The robot's white head gets a black panel over its crown. The head opens on the plane y = 0, so the panel comes in two; this is the front one, and the rear one will take up your section at the seam. Datum: the head's upright axis, z from the floor.

The skin is round, with radius 32.7 at z 190, 28.3 at 198, 20 at 204.6, 10 at 207.6 and 0 at 208.3. Two upright holes, 2.6 mm, lie at x ±10 on the seam, so half of each belongs to the front.

A sensor window stands out of the forehead in the middle: half width 7 at z 192.6, 6.8 at 197, and 5 at its top, z 199.6. The visor's upper edge is at z 192.3 in the middle and 191 at x ±14. Stay below z 212. It carries no load, but the black must not wear off. 100,000 a year.

A thin cap that follows the skin is enough: 1.7 mm high, which puts its top at z 210. Its underside keeps 0.05 mm for cement. Black ABS, injection moulded, has the colour all through.

In plan it is about 39 mm wide at the seam and narrows to about 22 mm at the forehead, with large rounded corners between. It stops at z 192.4, just above the visor. A notch follows the window with 0.1 mm of play and leaves a leg about 4 mm wide on each side.

The holes are split by the seam, so the pegs are half round, 2.5 mm across, and reach about 3 mm below the skin. They locate the panel while the cement sets, and their flat sides lie on the seam plane, so the head still opens. Pegs and edges all run upright, so the mould needs no slides.

CAD program (CadQuery, mm):

```python
"""Crown front."""

import cadquery as cq

PLAY = 0.1  # between mouldings that sit in each other
GLUE = 0.05  # bond line
PEG_D = 2.5  # pegs of the trim pieces
DOME = ((20.5, 152.5), (25, 157), (29.3, 163), (33, 171), (34, 180), (32.7, 190), (28.3, 198), (20, 204.6), (10, 207.6), (0, 208.3))
WINDOW = ((0, 199.6), (5, 199.6), (6.8, 197), (7, 192.6), (3.8, 192.4), (3.8, 189.2), (0, 189.2))
CROWN = ((0, -36), (11, -36), (11.3, -29), (12.5, -25), (15, -20), (18.5, -12), (19.7, 0), (19.3, 10), (17.5, 20), (14, 36), (0, 36))  # x, y
CROWN_T, CROWN_Z, CROWN_PEG_X, CROWN_PEG_Z = 1.7, 192.4, 10, 204.5


def both(half):
    """A whole outline from its +x half, which starts and ends on x = 0."""
    points = [*half, *((-x, z) for x, z in half[-2:0:-1])]
    return [p for k, p in enumerate(points) if p[0] or p[1] != points[k - 1][1]]


def beside(points, by):
    """The open curve, moved to its right."""
    ways = [cq.Vector(points[min(k + 1, len(points) - 1)]) - cq.Vector(points[max(k - 1, 0)]) for k in range(len(points))]
    return [(x + by * way.y / way.Length, z - by * way.x / way.Length) for (x, z), way in zip(points, ways)]


def dome(offset=0.0):
    """The head's skin moved outward by offset."""
    profile = beside([*DOME, (-DOME[-2][0], DOME[-2][1])], offset)[:-1]
    start = (profile[1][0] - profile[0][0], profile[1][1] - profile[0][1])
    return (
        cq.Workplane("YZ")
        .spline(profile, tangents=[start, (-1, 0)])
        .lineTo(0, DOME[0][1] - 2 - offset)
        .close()
        .revolve(360, (0, 0), (0, 1))
    )


def crown_notch():
    """Room for the forehead window."""
    return (
        cq.Workplane("XZ", origin=(0, -20, 0))
        .polyline(both([*WINDOW[:4], (WINDOW[3][0] + 0.1, CROWN_Z - 1), (0, CROWN_Z - 1)]))
        .close()
        .offset2D(PLAY, "intersection")
        .extrude(16)
    )


outline = both(CROWN)
plan = (
    cq.Sketch()
    .polygon([*outline, outline[0]])
    .vertices(cq.selectors.BoxSelector((-30, -26, -1), (30, 26, 1)))
    .fillet(14)
)

pegs = (
    cq.Workplane("XY", origin=(0, 0, CROWN_PEG_Z))
    .pushPoints([(CROWN_PEG_X, 0), (-CROWN_PEG_X, 0)])
    .circle(PEG_D / 2)
    .extrude(8)
)

front = cq.Workplane("XY", origin=(0, -25, 200)).box(60, 50, 40)

crown = (
    cq.Workplane("XY", origin=(0, 0, CROWN_Z))
    .placeSketch(plan)
    .extrude(25, taper=1)
    .cut(dome(GLUE))
    .union(pegs)
    .intersect(dome(CROWN_T))
    .cut(crown_notch())
    .intersect(front)
)

result = crown
```
